- First gear on the motor of a toy tank's gearbox.
- Motor shaft: 2 mm across, with a flat 0.6 mm from its axis. The flat runs from 3.8 mm to the tip at 8.5 mm, measured from the motor's face.
- Mates with a nylon gear of 48 teeth, module 0.5, 20° pressure angle, profile shift -0.3. Centre distance is 15 mm; its teeth lie 4.4 to 6.9 mm from the motor's face.
- A stop in the housing stands 8.9 mm from the motor's face.
- Runs both ways at about 9,000 rpm under load, greased, with 2.2 mN m in use and 8 mN m for 0.3 s in a stall.
- It should run quietly and go on without glue.
- 200,000 a year.

A 15 mm centre distance and 48 teeth of module 0.5 leave 12 teeth for the pinion. That few would be undercut at 20°, so the teeth are shifted outward by 0.3 of the module. This matches the wheel's -0.3 and keeps the centre distance.

The stall's 8 mN m on a 3 mm pitch radius is only 2.7 N, so steel or brass is not needed. Acetal runs quietly on nylon, and one shot gives teeth and bore together.

The bore is D-shaped. The flat carries the torque, and a diameter of 1.98 mm grips the 2 mm shaft by 0.02 mm. About 1.5 mm of plastic stands between bore and tooth roots, enough to hold that grip.

It is 3.6 mm long and starts where the flat starts. That overlaps the wheel's 2.5 mm teeth by at least 0.5 mm at each end, so end play never narrows the mesh.

The part in build123d (millimetres):

```python
"""Motor pinion; z = 0 is its end toward the motor, 3.8 mm from the motor's face."""

import math
from build123d import *

MODULE = 0.5
SHIFT = 0.3
BACKLASH = 0.08
PINION_TEETH = 12
PINION_Z = (3.8, 7.4)
MOTOR_SHAFT = 2
MOTOR_FLAT = 0.6


def gear_outline(teeth):
    """Involute teeth of 20 degrees. A wheel has a tooth on the x axis and a pinion a gap, so that they mesh along it."""
    shift, start = (SHIFT, 0.5) if teeth == PINION_TEETH else (-SHIFT, 0)
    pressure, pitch = math.radians(20), MODULE * teeth / 2
    base, root, tip = pitch * math.cos(pressure), pitch + MODULE * (shift - 1.25), pitch + MODULE * (shift + 1)
    involute = lambda angle: math.tan(angle) - angle
    half_at_base = (MODULE * (math.pi / 2 + 2 * shift * math.tan(pressure)) - BACKLASH / 2) / (2 * pitch) + involute(pressure)
    flank = [(r, half_at_base - involute(math.acos(min(base / r, 1)))) for r in (root + (tip - root) * k / 4 for k in range(5))]
    at = lambda k, r, angle: Vector(r, 0).rotate(Axis.Z, (k + start) * 360 / teeth + math.degrees(angle))
    edges = []
    for k in range(teeth):
        up, down = [at(k, r, -a) for r, a in flank], [at(k, r, a) for r, a in flank[::-1]]
        edges += [Edge.make_spline(up), Edge.make_line(up[-1], down[0]), Edge.make_spline(down), Edge.make_line(down[-1], at(k + 1, root, -flank[0][1]))]
    return Face(Wire(edges))


with BuildPart() as pinion:
    extrude(gear_outline(PINION_TEETH), amount=PINION_Z[1] - PINION_Z[0])
    with BuildSketch():  # tight on the motor's shaft and its flat
        Circle(MOTOR_SHAFT / 2 - 0.01)
        split(bisect_by=Plane.YZ.offset(MOTOR_FLAT), keep=Keep.BOTTOM)
    extrude(amount=5, mode=Mode.SUBTRACT)

result = pinion.part
```
